This gear turns a quadcopter's rotor shaft. Measure downward from the shoulder on that shaft. Below it the shaft is 1.5 mm thick, knurled and 3.9 mm long. Just above it, with 0.2 mm of mean float, sits a bronze bush of 2 × 5 mm; the gear must bear on it and take the rotor's lift, up to 0.58 N. A polyamide pinion stands 13.95 mm to the side: 9 teeth, module 0.4, 20°, shifted by +0.4, from 0.5 to 3.9 mm down. The rotor takes 6.5 mN m at 6,300 rpm, with the pinion at 42,000. A round well of 12.8 mm radius encloses the gear, with its floor 5.4 mm down; at the rim nothing may stand higher than 0.4 mm down. The well is open to dust. The gear must come off for repair. Every gram here has to be lifted.

The speeds ask for 6.67 : 1, so 9 pinion teeth need 60 here. At module 0.4 that is 24.8 mm over the tips, which leaves 0.4 mm to the well's wall. Acetal is slippery, stable and light, and the mould forms all the teeth at once. I thin them by 0.08 mm for backlash.

The toothed rim is 2.4 mm wide, inside the pinion's length with 0.5 mm to spare at each end. To save mass it is only 1.1 mm thick under the teeth and hangs on six spokes of 1.3 × 1.6 mm.

The hub is 4 mm across and 3.9 mm long, the full length of the shaft's end. Its top face meets the shoulder and also runs on the bush. On a ring of about 6 mm² the lift gives 0.1 MPa, which is very little. The bore is 1.44 mm: it grips the knurl, yet the gear can be levered off.

The part in CadQuery (millimetres):

```python
"""Main gear. z = 0 is the hub's lower end and +z points up, so the shaft's shoulder lies at z = 3.9.
TOWER_BOTTOM, GEAR_BOTTOM and JOURNAL_FROM are heights in the arm, where the same shoulder lies at -10.1."""

import math
import cadquery as cq

TOWER_BOTTOM = -9.7
MODULE = 0.4
PRESSURE_ANGLE = 20
GEAR_TEETH = 60
BACKLASH = 0.08
GEAR_WIDTH, GEAR_RIM, GEAR_HUB, GEAR_BOTTOM, GEAR_BORE, SPOKES, SPOKE = 2.4, 10.4, 4, -14, 1.44, 6, 1.3
BUSH_PROUD = 0.2
END_FLOAT = 0.4
JOURNAL_FROM = TOWER_BOTTOM - BUSH_PROUD - END_FLOAT / 2
GEAR_HUB_LENGTH = JOURNAL_FROM - GEAR_BOTTOM


def polar(radius, angle):
    return radius * math.cos(math.radians(angle)), radius * math.sin(math.radians(angle))


def teeth(workplane, count, tip, thinner=0):
    """The outline of an involute spur wheel, with a tooth on +x."""
    pitch = MODULE * count / 2
    base, root = pitch * math.cos(math.radians(PRESSURE_ANGLE)), pitch - 1.25 * MODULE
    involute = lambda r: math.tan(a := math.acos(base / r)) - a
    half = (MODULE * math.pi / 2 - thinner) / (2 * pitch)
    flank = lambda r: math.degrees(half + involute(pitch) - involute(r))
    middle, step = (root + tip) / 2, 360 / count
    outline = workplane.moveTo(*polar(root, -flank(root)))
    for k in range(count):
        at = step * k
        outline = (
            outline
            .threePointArc(polar(middle, at - flank(middle)), polar(tip, at - flank(tip)))
            .threePointArc(polar(tip, at), polar(tip, at + flank(tip)))
            .threePointArc(polar(middle, at + flank(middle)), polar(root, at + flank(root)))
            .threePointArc(polar(root, at + step / 2), polar(root, at + step - flank(root)))
        )
    return outline.close()


low = 0.5
rim = (
    teeth(cq.Workplane("XY", origin=(0, 0, low)), GEAR_TEETH, MODULE * (GEAR_TEETH / 2 + 1), BACKLASH)
    .moveTo(0, 0)
    .circle(GEAR_RIM)
    .extrude(GEAR_WIDTH)
)

spoke_from, spoke_to = GEAR_HUB / 2 - 0.5, GEAR_RIM + 0.4
spokes = (
    cq.Workplane("XY", origin=(0, 0, low + 0.4))
    .polarArray((spoke_from + spoke_to) / 2, 0, 360, SPOKES)
    .rect(spoke_to - spoke_from, SPOKE)
    .extrude(GEAR_WIDTH - 0.8)
)

bore, hub = GEAR_BORE / 2, GEAR_HUB / 2
boss = (
    cq.Workplane("XZ")
    .polyline([(bore, 0), (hub, 0), (hub, low + GEAR_WIDTH), (hub - 0.2, GEAR_HUB_LENGTH), (bore, GEAR_HUB_LENGTH)])
    .close()
    .revolve(360, (0, 0, 0), (0, 1, 0))
)

result = rim.union(spokes).union(boss)
```
